Background: each of a floor robot's two side brushes has a small gear case, open at the top. The lid closes it and carries the motor. Left and right cases mirror each other about the x axis, and one lid should serve both. Datum: brush axis at floor level; x towards the motor, z up, mm.

- Case: rim at z 34.5, from x −11.8 to 59, 29.3 wide outside and 26.4 inside; screw posts for 2.2 mm screws at (−13, 0) and (60.4, 0).
- Motor: 45 g, upright at x 42, face at z 36.5; boss 6.2 across; M2 holes at y ±8.5.
- Gear pins: 2 across, at x 12 and 27, tops at z 35.5. Their gears end at z 30.1 and 33.1, radius 12.4.
- Brush gear: radius 9.3 about the brush axis, top at z 27.1; must not lift when the brush is pushed on from below.
- 200,000 a year.

One lid for both hands halves the moulds, so everything on it is symmetrical about the x axis. It is a 2 mm ABS plate, injection moulded, that fills the height between the rim and the motor's face.

The motor's boss enters a 6.3 mm hole, and two M2 screws hold it from inside. Short posts reach down over the pins' upper ends, so each pin is held at both ends and tooth forces can't tilt it. They stop 0.2 mm above the gears and limit their end play.

A third post keeps the brush gear down, also with 0.2 mm of play. It stands at x −5, because the gear on the pin at x 12 covers the brush axis itself.

Two low ridges, 0.2 mm inside the case's walls, locate the lid sideways before its two screws go in.

The part in CadQuery (millimetres):

```python
"""Brush case lid. ."""

import math
import cadquery as cq

WALL = 2
DRAFT = 0.6
GAP = 0.2
CLEAR_S = 2.4
BOSS_S = 4.8
PINION = (0.5, 12, 0.3)
SPUR = (0.5, 48, -0.3)
BRUSH_SPUR = (0.5, 36, -0.3)
STAGE = PINION[0] * (PINION[1] + SPUR[1]) / 2
BRUSH_STAGE = PINION[0] * (PINION[1] + BRUSH_SPUR[1]) / 2
FACE, LAYER, FIRST_LAYER = 2.6, 3, 3.4  # face width, step from stage to stage, first stage from the motor's face
PIN_D = 2
PIN_FOOT = 1.4
MOTOR_BOSS = 6.2
MOTOR_HOLES = 17
BRUSH_MOTOR_X = BRUSH_STAGE + 2 * STAGE
BRUSH_FACE = 36.5
BRUSH_CASE = [(-11.8, 12, 9), (-11.8, -12, 9), (9, -14.7, 14), (32, -14.7, 14), (59, -12, 9), (59, 12, 9), (32, 14.7, 14), (9, 14.7, 14)]
BRUSH_LID_SCREWS = [(-13, 0), (60.4, 0)]


def tan(a):
    return math.tan(math.radians(a))


def outline(corners, z):
    """A closed outline at z through corners (x, y, radius)."""
    spots, bends = [cq.Vector(x, y) for x, y, r in corners], []
    for k, (x, y, r) in enumerate(corners):
        come = (spots[k] - spots[k - 1]).normalized()
        go = (spots[(k + 1) % len(spots)] - spots[k]).normalized()
        turn = come.getAngle(go)
        reach = r * math.tan(turn / 2)
        middle = spots[k] + (go - come).normalized() * (r / math.cos(turn / 2) - r)
        bends.append([(p.x, p.y) for p in (spots[k] - come * reach, middle, spots[k] + go * reach)])
    path = cq.Workplane("XY", origin=(0, 0, z)).moveTo(*bends[-1][2])
    for start, middle, end in bends:
        path = path.lineTo(*start).threePointArc(middle, end)
    return path.close()


def post(x, y, d, z0, z1, taper=DRAFT):
    """A boss or a core pin, d across at z0."""
    h = z1 - z0
    return cq.Workplane(obj=cq.Solid.makeCone(d / 2, d / 2 - h * tan(taper), h, cq.Vector(x, y, z0)))


def pilot(x, y, d, z0, z1):
    """A blind pilot hole with its lead-in at z0."""
    profile = [(0, z0 - 0.1), (d / 2 + 0.4, z0 - 0.1), (d / 2, z0 + 0.3), (d / 2, z1), (0, z1)]
    return cq.Workplane("XZ", origin=(x, y, 0)).polyline(profile).close().revolve(360, (0, 0), (0, 1))


def brush_gear_z():
    return BRUSH_FACE - FIRST_LAYER - 2 * LAYER - FACE


under = BRUSH_FACE - WALL
pins = [(BRUSH_STAGE + (1 - k) * STAGE, BRUSH_FACE - FIRST_LAYER - k * LAYER + GAP) for k in (0, 1)]

lid = outline(BRUSH_CASE, under).extrude(WALL)
lid = lid.union(cq.Workplane("XY", origin=(0, 0, under)).pushPoints(BRUSH_LID_SCREWS).circle((BOSS_S + 0.6) / 2).extrude(WALL))

for x, z in pins:
    lid = lid.union(post(x, 0, 4.2, z, under + 1, -DRAFT))
lid = lid.union(post(-5, 0, 3, brush_gear_z() + FACE + GAP, under + 1, -DRAFT))  # keeps the brush gear down
lid = lid.union(cq.Workplane("XY", origin=(0, 0, under)).pushPoints([(20, 12.4), (20, -12.4)]).box(10, 1.2, 2))  # locate it in the case

lid = (
    lid.faces(">Z").workplane(origin=(0, 0, BRUSH_FACE))
    .pushPoints([(BRUSH_MOTOR_X, 0)]).hole(MOTOR_BOSS + 0.1)
    .pushPoints([(BRUSH_MOTOR_X, s * MOTOR_HOLES / 2) for s in (1, -1)]).hole(2.2)
    .pushPoints(BRUSH_LID_SCREWS).hole(CLEAR_S)
)
for x, z in pins:
    lid = lid.cut(pilot(x, 0, PIN_D + 0.1, z, BRUSH_FACE - PIN_FOOT + 0.5))

result = lid
```
